Each corner of a robot's shell has a lit strip, and this is the piece that the light shines through. The shell's opening is a parallelogram, 25.4 mm wide with upright sides of 71.5 mm, whose top and bottom edges fall 13 mm across the width; its corners have a radius of 2 mm. Two corners fall to the left and two to the right. The wall is 3 mm thick. A flat holder closes the opening from behind, with a light window of 21 × 68 mm, and white LEDs sit 12 mm behind the wall's outer face. The strip should glow evenly, without bright dots. It carries no load and is used indoors. Four are needed for each robot, 400 a year.

With the LEDs so close, clear plastic would show each of them, so I use opal acrylic, which scatters the light. At 3 mm it fills the wall's thickness: its back rests on the holder, where adhesive holds it, and its front is flush with the shell.

The outline is 25 mm wide with 71 mm sides, about 0.2 mm smaller than the opening all round. Along its upright sides it overlaps the holder's light window by 2 mm, which is the bonding edge.

At the ends the overlap fails. The window is an upright rectangle and the lens's ends slant, so at two opposite corners the window reaches up to 2.5 mm past the lens. There, along about 9 mm of each end, bare LED light shines through the gap round the lens as a bright line. The lens already fills the opening and can't grow to cover this, so I ask the holder's designer to change the window before any holders are made. It should be a parallelogram that lies 2 mm inside the lens all round: 21 mm wide with sides of 66.5 mm, its ends falling 10.9 mm the same way as the lens's. The bonding edge then runs round the whole lens, and the holder shuts the gap from behind. The model below holds only the lens, which suits that window as it is.

Both faces are plain and the edges are square, so a lens turned over fits a corner of the other hand. One laser-cut shape then serves all four corners, and no left or right stock is kept.

CAD program (OpenSCAD, mm):

```openscad
// Lens. Opal; turned over, it fits the other corner.

$fn = 96;

PANE_T = 3;
LENS_W = 25;
LENS_H = 71;
LENS_SKEW = 13;
CORNER_R = 2;


// A parallelogram that falls toward the robot's flank.
module lens_outline() {
    w = LENS_W / 2;
    h = LENS_H / 2;
    skew = LENS_SKEW / LENS_W;
    offset(r = CORNER_R) offset(delta = -CORNER_R)
        polygon([
            [-w, -h + w * skew],
            [w, -h - w * skew],
            [w, h - w * skew],
            [-w, h + w * skew]
        ]);
}


module lens() {
    linear_extrude(height = PANE_T, center = true)
        lens_outline();
}

lens();
```
